A small motor's housing is open at its lower end. Close it, and give the encoder a place to hang.

Datum is the housing's lower face, on the shaft axis, with z up and sizes in mm. The housing is ø52 outside with a ø40.05 bore, and has M2.5 threads, 6 deep, at radius 23, at 0, 90, 180 and 270 degrees. Motor parts inside come down to z 3.4. A ø7.99 shaft turns through the middle.

The encoder is ø36 and weighs 24 g. It hangs by two ears 2 mm thick, with M2.5 x 6 screws at radius 23, at 45 and 225 degrees; its face may lie up to 6 mm below the housing. Its disc sits on the shaft, so the face has to be square to the axis. Speed is 120 rpm. Quantity: 300 a year.

A turned 6061 disc, 52 across like the housing, with a 40 mm spigot that centres it in the 40.05 bore. The spigot is 1.5 high, which leaves 1.9 mm to the motor parts above.

The disc is 5 mm thick for the encoder's sake. Its 6 mm screws pass 2 mm of ear, so 4 mm of thread engages and no screw reaches the housing. Both screw patterns share radius 23, turned 45 degrees from each other: clearance holes of 2.9 for the housing, M2.5 threads for the encoder.

The 9 mm hole leaves 0.5 mm all round the shaft, enough to run free while keeping most dirt out.

Spigot, rim and bore are cut in one chucking, so they are concentric. The holes are drilled in a jig, then the piece is tumbled and anodised.

The part in CadQuery (millimetres):

```python
"""End cap. z = 0 is its underside, where the encoder hangs; the housing's lower face, the brief's datum, is at z = 5."""

import cadquery as cq

CLEAR = {2: 2.4, 2.5: 2.9, 3: 3.4, 4: 4.5, 5: 5.5}  # clearance holes
LEAD = 0.4  # lead-in chamfer of seats and spigots

CAN_D = 52
MOTOR_OD = 40
END_T = 5
END_SPIGOT = 1.5
END_HOLE = 9
END_SCREW_R = 23
ENCODER_ANGLE = 45

# plate and spigot
body = (
    cq.Workplane("XY")
    .circle(CAN_D / 2)
    .extrude(END_T)
    .faces("<Z")
    .edges()
    .chamfer(0.3)
    .faces(">Z")
    .workplane()
    .circle(MOTOR_OD / 2)
    .extrude(END_SPIGOT)
    .faces(">Z")
    .edges()
    .chamfer(LEAD)
)

# bore, chamfered at both ends
body = (
    body.faces(">Z")
    .workplane()
    .hole(END_HOLE)
    .faces("<Z or >Z")
    .edges(cq.selectors.RadiusNthSelector(0))
    .chamfer(0.3)
)

# end screws and encoder screws
result = (
    body.cut(
        cq.Workplane("XY")
        .polarArray(END_SCREW_R, 0, 360, 4)
        .circle(CLEAR[2.5] / 2)
        .extrude(END_T)
    )
    .cut(
        cq.Workplane("XY")
        .polarArray(END_SCREW_R, ENCODER_ANGLE, 360, 2)
        .circle(2.5 / 2)
        .extrude(END_T)
    )
)
```
